Cover the bearing side of a robot's elbow, so that nobody touches the bearing and screws there. It closes onto the forearm's flat side, 36.5 mm from the arm's middle plane, and ends 73 mm below the elbow axis, where the forearm's skin is 42.8 mm from that plane and must continue flush.

On the flat lies a 5 mm plate, of radius 41 round the axis and narrower below, where straight flanks run to two corners of radius 5, centred 58 mm below the axis and 2.5 and 28 mm behind it. It has M2.5 threads at radius 37, at 0, 60, 120, 180 and 240° from the rear, counted upward, and one more 32.5 mm behind and 40 below the axis. A 34 mm boss stands 1 mm proud of it. The forearm itself has two M2.5 threads 68 mm below the axis, 6 and 30 mm behind it. The whole elbow should stay under 105 mm wide. It carries only knocks and hands. 120 a year.

The skin has to meet a milled and anodised forearm without a visible step or change of colour. I therefore mill the cheek from the same 6061-T6 and give it the same finish. At 120 a year a moulded cover would need its own tool and would still look different.

The outer face stands 46.5 mm from the middle plane, and the skin runs down in one surface to the forearm. Inside, a 5 mm recess takes the plate with 0.2 mm all round. A Ø62 pocket goes deeper and leaves a skin of 1.6 mm. It clears the 1 mm boss by 2.4 mm and saves weight.

Six screws seat 1.5 mm above the plate, so their heads end under the face, by up to 1 mm. Two more hold the tail on 2.5 mm of metal. All heads are sunk, and nothing catches a sleeve.

The part in CadQuery (millimetres):

```python
"""Elbow cheek left."""

import math
import cadquery as cq

ELBOW_OFFSET = 18  # the elbow axis lies ahead of upper arm and forearm
SEAM = 0.2  # gap round a cover
CLEAR = {2: 2.4, 2.5: 2.9, 3: 3.4, 4: 4.5, 8: 9, 10: 11}
COUNTERBORE = {2: 4.3, 2.5: 5, 3: 6, 4: 8}
BAND = 10.5
ELBOW_R = 45
ELBOW_EAR = 36.5
ELBOW_EAR_T = 5
CHEEK_X = 46.5
CHEEK_END = 73
FORE_SEAM = 129.5
FORE_ROWS = [(-FORE_SEAM + BAND, 36.7, -18.7, 54.7, 36.3, 36.3), (-96, 39, -19, 53, 35, 35), (-CHEEK_END, 42.8, -19.5, 50.5, 29, 28), (-48, 45.5, -23.5, 47.8, 13, 16),
             (-28, CHEEK_X, -36, 46.2, 8.5, 9.5), (-12, CHEEK_X, -43.4, 45.3, 8, 8), (0, CHEEK_X, -ELBOW_R, ELBOW_R, 8, 8)]
EAR_OUTLINE = [(0, 0, 41), (2.5, -58, 5), (28, -58, 5)]  # under the cheeks
CHEEK_SEAT, CHEEK_TAIL_SEAT = 43, 39
CHEEK_SCREWS = [(37 * math.cos(k * math.pi / 3), 37 * math.sin(k * math.pi / 3)) for k in range(5)] + [(32.5, -40)]
CHEEK_TAIL_SCREWS = [(ELBOW_OFFSET + y, -68) for y in (-12, 12)]
FAR = 300


def belt(plane, wheels):
    """An outline that runs anticlockwise round (x, y, r) wheels."""
    spans = []
    for (x, y, r), (u, v, s) in zip(wheels, wheels[1:] + wheels[:1]):
        heading = math.atan2(v - y, u - x) + math.asin((r - s) / math.hypot(u - x, v - y))
        right = (math.sin(heading), -math.cos(heading))
        spans.append(((x + right[0] * r, y + right[1] * r), (u + right[0] * s, v + right[1] * s)))
    outline = plane.moveTo(*spans[0][0])
    for (_, b), (c, _) in zip(spans, spans[1:] + spans[:1]):
        outline = outline.lineTo(*b).tangentArcPoint(c, relative=False)
    return outline.close()


def counterbored(body, d, depth, seat, points, above=12):
    """For cap screws along x whose heads bear on x = seat."""
    return (
        body.copyWorkplane(cq.Workplane("YZ", origin=(seat + above, 0, 0)))
        .pushPoints(points)
        .cboreHole(CLEAR[d], COUNTERBORE[d], above, above + depth)
    )


def even(rows, count):
    """Rows at even steps, on curves through the given ones that never overshoot them."""
    steps = [b[0] - a[0] for a, b in zip(rows, rows[1:])]
    rates = [[(v - u) / h for u, v in zip(a, b)] for a, b, h in zip(rows, rows[1:], steps)]
    slopes = [rates[0], *([2 * p * q / (p + q) if p * q > 0 else 0 for p, q in zip(a, b)] for a, b in zip(rates, rates[1:])), rates[-1]]
    out = []
    for i in range(count):
        s, k = i * sum(steps) / (count - 1), 0
        while k < len(steps) - 1 and s > steps[k]:
            s, k = s - steps[k], k + 1
        t, h = s / steps[k], steps[k]
        out.append([(1 + 2 * t) * (1 - t) ** 2 * u + t * (1 - t) ** 2 * h * p + t * t * (3 - 2 * t) * v + t * t * (t - 1) * h * q
                    for u, v, p, q in zip(rows[k], rows[k + 1], slopes[k], slopes[k + 1])])
    return out


def fork_section(z, half, low, high, r_low, r_high):
    r_low, r_high = (min(r, half - 0.2, (high - low) / 2 - 0.2) for r in (r_low, r_high))
    return belt(
        cq.Workplane("XY", origin=(0, 0, z)),
        [(r_low - half, low + r_low, r_low), (half - r_low, low + r_low, r_low), (half - r_high, high - r_high, r_high), (r_high - half, high - r_high, r_high)],
    ).val()


def forearm_skin():
    """Rows (height and the section's sizes) lofted along z, and closed at height 0 by a half barrel about the x axis."""
    limb = cq.Solid.makeLoft([fork_section(*row) for row in even(FORE_ROWS, 13)])
    _, half, _, high, _, r = FORE_ROWS[-1]
    barrel = (
        cq.Workplane("XY")
        .moveTo(-half, 0)
        .lineTo(half, 0)
        .lineTo(half, high - r)
        .tangentArcPoint((half - r, high), relative=False)
        .lineTo(r - half, high)
        .tangentArcPoint((-half, high - r), relative=False)
        .close()
        .revolve(180, (0, 0, 0), (1, 0, 0))
    )
    return cq.Workplane(obj=limb).union(barrel)


ear_side = cq.Workplane("YZ", origin=(ELBOW_EAR, 0, 0))
ear = belt(ear_side, [(y, z, r + SEAM) for y, z, r in EAR_OUTLINE]).extrude(ELBOW_EAR_T)
recess = cq.Workplane("YZ", origin=(ELBOW_EAR, 0, 0)).circle(62 / 2).extrude(CHEEK_X - 1.6 - ELBOW_EAR)

cheek = (
    forearm_skin()
    .intersect(cq.Workplane("XY", origin=(ELBOW_EAR, -FAR, -CHEEK_END)).box(FAR, 2 * FAR, FAR, centered=False))
    .cut(ear)
    .cut(recess)
)
cheek = counterbored(cheek, 2.5, 2, CHEEK_SEAT, CHEEK_SCREWS)
cheek = counterbored(cheek, 2.5, 3, CHEEK_TAIL_SEAT, CHEEK_TAIL_SCREWS)

result = cheek
```
